Lifting propeller for a 115 g toy quadcopter with four rotors; this one turns anticlockwise seen from above. Datum: rotor axis, z = 0 on the end of the drive hub. Millimetres.

- Lift: 0.28 N in hover near 7,200 rpm, on little more than 2.6 mN·m. Peak torque is 9 mN·m.
- Drive hub: 4.2 across with two flats 3.2 apart, 2.7 long. Its end takes a 1.7 screw with a 3.2 head and carries a small moulding scar 1.35 off the axis, in line with the flats.
- A fixed cap below reaches z −3.2 and is 22.4 across.
- Neighbouring axes are 141 apart in flight. Folded, two axes are 24.5 apart and the blades must lie side by side.
- A clockwise version exists; a buyer must be able to tell them apart.
- It will hit grass and furniture, and the buyer changes it with a screwdriver.
- 200,000 a year.

Lift on little torque wants a large disc, so the diameter is 111 mm, which leaves 30 mm between neighbours. The pitch is 62 mm: at 7,200 rpm that advances 7.4 m/s, about twice the 3.5 m/s of air that hover draws through the disc. Near the hub a true pitch would stand too steep, so the angle is eased to 27° at most.

The blades are nearly 13 mm wide at their broadest, which still lets two lie side by side when folded, and about 7 mm toward the tip. The section has a round nose and behind it keeps at least 0.7 mm, the thinnest that fills, up to a short taper that ends in a 0.4 mm trailing edge.

Polypropylene bends in a knock where a stiffer plastic would snap. Flats in the hub carry the torque, so the screw only holds it down, with its head in a well. Two small pockets in the seat clear the drive hub's scar either way round. One pip under each blade marks this hand.

The part in CadQuery (millimetres):

```python
"""Propeller CCW."""

from math import pi, radians, tan
import cadquery as cq

LARGE_CLEAR = 1.9
GEAR_HUB_D = 4.2
GEAR_FLATS = 3.2
FLATS_LENGTH = 2.7
GATE_X, GATE_POCKET, GATE_POCKET_DEPTH = 1.35, 1.3, 0.6  # the gate on the end of the gear's hub, and its room in the propeller
PROP_D, PROP_PITCH, STEEPEST, CAMBER, NOSE_R = 111, 62, 27, 0.05, 0.28
TAIL_LAND, TAIL_WALL = 0.4, 0.7  # the blade keeps the thinnest wall that fills up to a short taper at its trailing edge
STATIONS = [(2, 2.4, 2.3, 2.0, 1.0), (5, 3.8, 3.6, 1.8, 0.9), (8, 4.8, 4.5, 1.6, 0.8), (11, 5.5, 5.2, 1.5, 0.7), (14, 5.9, 5.8, 1.4, 0.6), (17, 6.1, 6.3, 1.3, 0.5),
            (20, 6.1, 6.6, 1.2, 0.35), (23, 5.95, 6.45, 1.15, 0.2)]
BLADE_TIP = (56, 3.6, 3.6, 0.9, 0)  # straight edges from the widest chord to the tip
STATIONS += [tuple(a + (b - a) * k / 11 for a, b in zip(STATIONS[-1], BLADE_TIP)) for k in range(1, 12)]
PROP_HUB_D, PROP_WELL_D, PROP_TOP, PROP_FLOOR, PROP_SEAT = 8.4, 5.6, 2.6, -0.4, -1.8
PIP_D, PIP_HEIGHT = 1.4, 0.3  # one pip under an anticlockwise blade


def slope(angle):
    return tan(radians(angle))


def peg(at, d, z0, z1, draft):
    """A round boss or cored hole, d across at z0 and narrowing toward z1."""
    height = abs(z1 - z0)
    up = 1 if z1 > z0 else -1
    return cq.Workplane(obj=cq.Solid.makeCone(
        d / 2, d / 2 - height * slope(draft), height, cq.Vector(*at, z0), cq.Vector(0, 0, up)))


def camber_line(station):
    """A blade's mean line (y, z) at a station, as a function of the share of the chord from the trailing edge."""
    r, lead, trail, _, drop = station
    rise = ((2 * pi * r / PROP_PITCH) ** 4 + slope(STEEPEST) ** -4) ** -0.25  # a true pitch, eased off toward the hub
    chord = lead + trail
    return lambda f: (f * chord - trail, (f * chord - trail) * rise - drop + 4 * CAMBER * chord * f * (1 - f))


def blade_section(station):
    """An aerofoil: round nose, thickest three tenths of the chord behind it, and running out to a thin land."""
    line, (r, lead, trail, thick, _) = camber_line(station), station
    shape = [(0, TAIL_LAND), (0.08, TAIL_WALL), (0.35, (TAIL_WALL + thick) / 2), (0.7, thick), (0.88, (2 * NOSE_R + 3 * thick) / 4), (1, 2 * NOSE_R)]
    body = 1 - NOSE_R / (lead + trail)
    upper, lower = [], []
    for f, t in shape:
        y, z = line(f * body)
        upper.append((y, z + t / 2))
        lower.append((y, z - t / 2))
    return (
        cq.Workplane("YZ", origin=(r, 0, 0))
        .spline(upper, parameters=[f for f, _ in shape])
        .threePointArc(line(1), lower[-1])
        .spline(lower[::-1], parameters=[1 - f for f, _ in shape[::-1]])
        .close()
        .val()
    )


def make_blade():
    tip = PROP_D / 2
    plan = (
        cq.Workplane("XY")
        .polyline([(0, -22), (tip, -3), (tip, 3), (0, 22)])
        .close()
        .extrude(6, both=True)
        .edges("|Z and >X")
        .fillet(2.6)
    )
    blade = cq.Workplane(obj=cq.Solid.makeLoft([blade_section(station) for station in STATIONS])).intersect(plan)
    station = STATIONS[3]
    y, z = camber_line(station)(0.7)
    return blade.union(peg((station[0], y), PIP_D, z, z - station[3] / 2 - PIP_HEIGHT, 10))


def make_propeller_ccw():
    """Origin: on the axis in the plane of the blades, 1.8 above the brief's datum on the end of the drive hub. It turns anticlockwise from above."""
    bottom, hub = PROP_SEAT - FLATS_LENGTH, PROP_HUB_D / 2
    blade = make_blade()
    prop = (
        cq.Workplane("XZ")
        .polyline([(0, bottom), (3.2, bottom), (hub, -2.4), (hub, 0.5), (hub - 0.1, PROP_TOP), (0, PROP_TOP)])
        .close()
        .revolve(360, (0, 0, 0), (0, 1, 0))
        .faces(">Z")
        .edges()
        .fillet(0.3)
        .union(blade)
        .union(blade.rotate((0, 0, 0), (0, 0, 1), 180))
    )
    prop = prop.cut(peg((0, 0), PROP_WELL_D, PROP_TOP, PROP_FLOOR, 2))
    prop = prop.cut(cq.Workplane("XY", origin=(0, 0, PROP_SEAT)).circle(LARGE_CLEAR / 2).extrude(PROP_FLOOR - PROP_SEAT))

    drive = cq.Workplane("XY", origin=(0, 0, bottom))
    flatted = (
        drive.circle((GEAR_HUB_D + 0.1) / 2)
        .extrude(FLATS_LENGTH)
        .intersect(
            cq.Workplane("XY", origin=(0, 0, bottom))
            .rect(2 * GEAR_HUB_D, GEAR_FLATS + 0.1)
            .extrude(FLATS_LENGTH)
        )
    )
    prop = prop.cut(flatted)

    # either way round, the seat clears the scar of the gear's gate
    pockets = (
        cq.Workplane("XY", origin=(0, 0, PROP_SEAT))
        .pushPoints([(GATE_X, 0), (-GATE_X, 0)])
        .circle(GATE_POCKET / 2)
        .extrude(GATE_POCKET_DEPTH)
    )
    return prop.cut(pockets)


result = make_propeller_ccw()
```
